In a therapy machine the forearm lies in a lined trough on a metal rail. The elbow and upper arm reach past the trough, over the rail's hard end. A pad must protect them there. Distances run from the elbow end of the trough's lining, away from the wrist.

- The lining's floor is flat for 42 mm of width and lies 11 mm above the rail's top. The pad is fixed to it.
- A 10 mm screw opening in that floor starts at −31 mm and must stay free.
- The rail is 34 mm wide and ends at 62 mm.
- The pad should go on well past the rail's end, but may not extend beyond 200 mm.
- It carries part of a resting arm of 150 N, against bare skin, and is wiped clean.
- One per machine, 60 a year.

The pad must be soft, washable and hold a gentle curve. Closed-cell foam sheet of 5 mm does this: it takes up no liquid, is cut flat and then shaped warm, with no mould to pay for.

A tongue 14 mm wide lies on the lining's flat floor and is glued there. It is 27 mm long inside the trough, so it ends 4 mm before the screw opening. Just past the lining the pad widens to 50 mm, 8 mm more than the rail on each side.

From there it rises by 12 degrees and curves over, with its crest about 15 mm before the rail's end. Beyond that it slopes down at 10 degrees, so that the arm should meet a rounded back and not an edge. It ends about 151 mm behind the lining, with corners of 20 mm radius.

The foam alone can't carry an arm. Its underside stands 14 mm above the rail's end, and only the neck, 14 mm wide and 5 mm thick, would hold it. Just 10 N at 60 mm behind the lining would bend that neck with 600 N mm, or 10 MPa; such foam tears at 1 or 2 MPa. The pad would fold, and the arm would come down on the rail's end.

So behind the lining the pad is glued to a carrier, which is asked of the rail's designer: 5052-H32 aluminium sheet, 6 mm thick and 40 mm wide, bent to the pad's underside. This runs from 9 mm behind the lining to 10 mm before the pad's end, and has rounded corners and edges. Two countersunk M4 screws hold it to the rail's top, 17 and 47 mm behind the lining, the rear one under the crest. They pass through spacers 10 mm across, 5.5 mm high in front and 9.6 mm at the rear; the front one's top is cut to the sheet's slope of about 7 degrees. The rail needs two M4 holes for them on its middle line, tapped 10 mm deep. The carrier is screwed on first, and the pad then covers the screws.

Even all 150 N at the carrier's end, 94 mm behind the rear screw, gives about 70 MPa beside the screw hole. Such sheet can yield at 160 MPa, which a carrier of 4 mm would already reach. Without its carrier the pad must not be used.

The model, in FreeCAD, is of the foam pad; the carrier is a piece of its own:

```python
"""Elbow pad.

x runs away from the wrist, from the tongue's end inside the trough: the lining's elbow end is at x = 27.
z = 0 is the top of the lining's floor.
From x = 36 the underside is glued to a carrier on the rail, which is a piece of its own.
"""

import FreeCAD as App
import Part
from FreeCAD import Vector

LINER_T = 5
LINER_PROUD = 3
PAD_W, PAD_NECK, PAD_LAP, PAD_CORNER, PAD_RUNS = 50, 14, 24, 20, [36, (12, 60), 6, (-22, 90), 90]


def turned(v, angle):
    """The vector turned in the xz plane, from x towards z."""
    return App.Rotation(Vector(0, -1, 0), angle).multVec(v)


def follow(mark, run, t):
    """Point and heading at the end of a run: a length, or (angle, inner radius)."""
    point, heading = mark
    if isinstance(run, tuple):
        to_centre = turned(Vector(0, 0, run[1] + t if run[0] > 0 else -run[1]), heading)
        return point + to_centre - turned(to_centre, run[0]), heading + run[0]
    return point + turned(Vector(run, 0, 0), heading), heading


def stations(runs, t):
    """Point and heading at the start of each run, and at the end."""
    found = [(Vector(0, 0, 0), 0)]
    for run in runs:
        found.append(follow(found[-1], run, t))
    return found


def bent(runs, t):
    """The strip's side view, as a face in the xz plane."""
    marks = stations(runs, t)

    def lifted(mark, lift):
        return mark[0] + turned(Vector(0, 0, lift), mark[1])

    sides = []
    for lift in (0, t):
        side = []
        for run, start, end in zip(runs, marks, marks[1:]):
            a, b = lifted(start, lift), lifted(end, lift)
            if isinstance(run, tuple):
                middle = follow(start, (run[0] / 2, run[1]), t)
                side.append(Part.Arc(a, lifted(middle, lift), b).toShape())
            else:
                side.append(Part.LineSegment(a, b).toShape())
        sides.append(side)
    first, last = [Part.LineSegment(lifted(m, 0), lifted(m, t)).toShape() for m in (marks[0], marks[-1])]
    return Part.Face(Part.Wire(sides[0] + [last] + sides[1][::-1] + [first]))


PAD_PLAN = [(0, PAD_NECK / 2), (PAD_LAP + LINER_PROUD + 1, PAD_NECK / 2), (PAD_RUNS[0], PAD_W / 2)]
PAD_END = stations(PAD_RUNS, LINER_T)[-1][0].x

half = [*PAD_PLAN, (PAD_END + LINER_T, PAD_W / 2)]
points = [(x, -y) for x, y in half] + half[::-1]
outline = Part.Face(Part.makePolygon([Vector(x, y, -PAD_W) for x, y in points + points[:1]]))

strip = bent(PAD_RUNS, LINER_T)
strip.translate(Vector(0, -PAD_W, 0))
part = strip.extrude(Vector(0, 2 * PAD_W, 0))
part = part.common(outline.extrude(Vector(0, 0, 2 * PAD_W)))
corners = [e for e in part.Edges if abs(e.Length - LINER_T) < 0.01 and e.CenterOfMass.x > PAD_END - LINER_T]
result = part.makeFillet(PAD_CORNER, corners)
Part.show(result)
```
